A robot gripper's coupling disc has to sit central on the arm. This separate ring does the centring, and it is exchanged when the arm has a different recess.

- Arm side: recess 31.5 H7, at least 5 mm deep; the ring must be g6 when finished.
- Disc side: a flat face with a 10 mm bore through a 3 mm floor, and two M2 threads through that floor at y = ±7 mm from the centre.
- Screws: M2 × 4 cap screws, heads 3.8 mm across and 2 mm high, which must not stand above the ring.
- Load: location only; the arm's own screws carry the gripper.
- Indoors, wiped clean. 800 a year.

The g6 band on 31.5 mm runs from 31.475 to 31.491 mm. Anodising adds about 0.01 mm to the diameter, so I turn the ring to 31.47 mm. The pilot underneath is 9.96 mm for the 10 mm bore and 2 mm long, so it stays within the floor. Both diameters are turned in one chucking, which keeps them concentric, and 6061-T6 is ample for a piece that only locates.

The ring is 4 mm high. Counterbores 2.9 mm deep sink the 2 mm screw heads and leave 1.1 mm of metal beneath them. That puts 2.9 mm of each M2 × 4 screw into the 3 mm floor without reaching through. A 7.5 mm hole runs through the middle, leaving 1.15 mm between it and each counterbore.

The model, in CadQuery:

```python
"""Spigot."""

import cadquery as cq

EDGE = 0.4
REAM_LEAD = 0.3
FIT = 0.04  # play of a pilot, off the shaft
CLEAR = {2: 2.4, 3: 3.4, 4: 4.5, 5: 5.5, 6: 6.6}
SPIGOT_D, SPIGOT_H, SPIGOT_HOLE = 31.47, 4, 7.5
SPIGOT_SCREW, SPIGOT_SCREW_Y = (2, 4), 7  # so far in that an exchange ring for a 20 mm recess can use the same threads: its counterbores leave an outer wall of 0.9
SPIGOT_CBORE, SPIGOT_CBORE_DEPTH = 4.2, 2.9
PILOT_D = 10
PILOT_H = 2
SPIGOT_HOLES = [(0, SPIGOT_SCREW_Y), (0, -SPIGOT_SCREW_Y)]


spigot = (
    cq.Workplane("XY")
    .circle(SPIGOT_D / 2)
    .extrude(SPIGOT_H)
    .faces("<Z")
    .workplane()
    .circle((PILOT_D - FIT) / 2)
    .extrude(PILOT_H)
)
spigot = spigot.faces("<Z or >Z").edges().chamfer(EDGE)
spigot = spigot.faces(">Z").workplane(origin=(0, 0, 0)).hole(SPIGOT_HOLE)
spigot = spigot.faces(">Z").edges(cq.selectors.RadiusNthSelector(0)).chamfer(REAM_LEAD)
spigot = (
    spigot.faces(">Z")
    .workplane(origin=(0, 0, 0))
    .pushPoints(SPIGOT_HOLES)
    .cboreHole(CLEAR[SPIGOT_SCREW[0]], SPIGOT_CBORE, SPIGOT_CBORE_DEPTH)
)

result = spigot
```
